Under a press table hang two air cylinders, one above the other, on a common vertical axis. This part joins them to the table. All positions are centred on that axis.

- Below: clamp cylinder with a 180 mm square cap and four M16 threads on a 140 mm square.
- Above: ejector cylinder, 64 mm square, with four M6 through-screws on a 50 mm square.
- Above: four 30 mm round spacers to the table on 220 x 140 mm, each with an M10 screw put in from below.

At 6 bar the clamp cylinder pushes up with 12.06 kN at every shot, and pulls down with 11.3 kN at most, if it jams on opening. The ejector pushes down with 1.2 kN. Four 25 mm columns move past on 386 x 300 mm. Dry cabinet, 120 a year.

Bending between the spacers sets the thickness. As the harshest case, put all 12.06 kN on the axis: 6030 N × 110 mm = 663 N·m. A section 190 x 20 mm has 12,667 mm³, which gives 52 MPa. That is modest for S235 under a load that repeats with every shot. In truth the wide cap spreads the force and lowers it.

The outline is 260 x 190 mm, which leaves 20 to 25 mm beyond the spacer centres and keeps well inside the columns. Its corners have a 12 mm radius.

The hole pattern does the rest. M16 screws drop through 17.5 mm holes into the clamp cylinder. M10 screws pass 11 mm holes from below, outside the cylinder's cap. The ejector's M6 screws come from above, so their four holes are tapped in the plate and need no nuts over the cap.

It is laser-cut from plate, drilled, tapped and zinc plated. Nothing needs milling.

The part in FreeCAD (millimetres):

```python
"""Cylinder plate."""

import FreeCAD as App
import Part
from FreeCAD import Vector

DOWN = Vector(0, 0, -1)
SIDES = (-1, 1)
CLEAR = {3: 3.4, 4: 4.5, 5: 5.5, 6: 6.6, 8: 9, 10: 11, 12: 13.5, 16: 17.5}


def grid(dx, dy, x=0, y=0):
    """The four corners of a pattern about (x, y)."""
    return [(x + a * dx / 2, y + b * dy / 2) for a in SIDES for b in SIDES]


def level(spots, z):
    return [Vector(x, y, z) for x, y in spots]


SPACERS = grid(220, 140)
CYLINDER_PLATE = (260, 190, 20)
CLAMP_BOLTS = grid(140, 140)
EJECTOR_BOLTS = grid(50, 50)


def rods(d, spots, way, length):
    return [Part.makeCylinder(d / 2, length, at, way) for at in spots]


def make_cylinder_plate():
    w, h, t = CYLINDER_PLATE
    plate = Part.makeBox(w, h, t, Vector(-w / 2, -h / 2, -t))
    corners = [e for e in plate.Edges if e.BoundBox.ZLength > t / 2]
    plate = plate.makeFillet(12, corners)
    holes = rods(CLEAR[16], level(CLAMP_BOLTS, 0), DOWN, t)
    holes += rods(CLEAR[10], level(SPACERS, 0), DOWN, t)
    holes += rods(6, level(EJECTOR_BOLTS, 0), DOWN, t)
    return plate.cut(holes)


result = make_cylinder_plate()
Part.show(result)
```
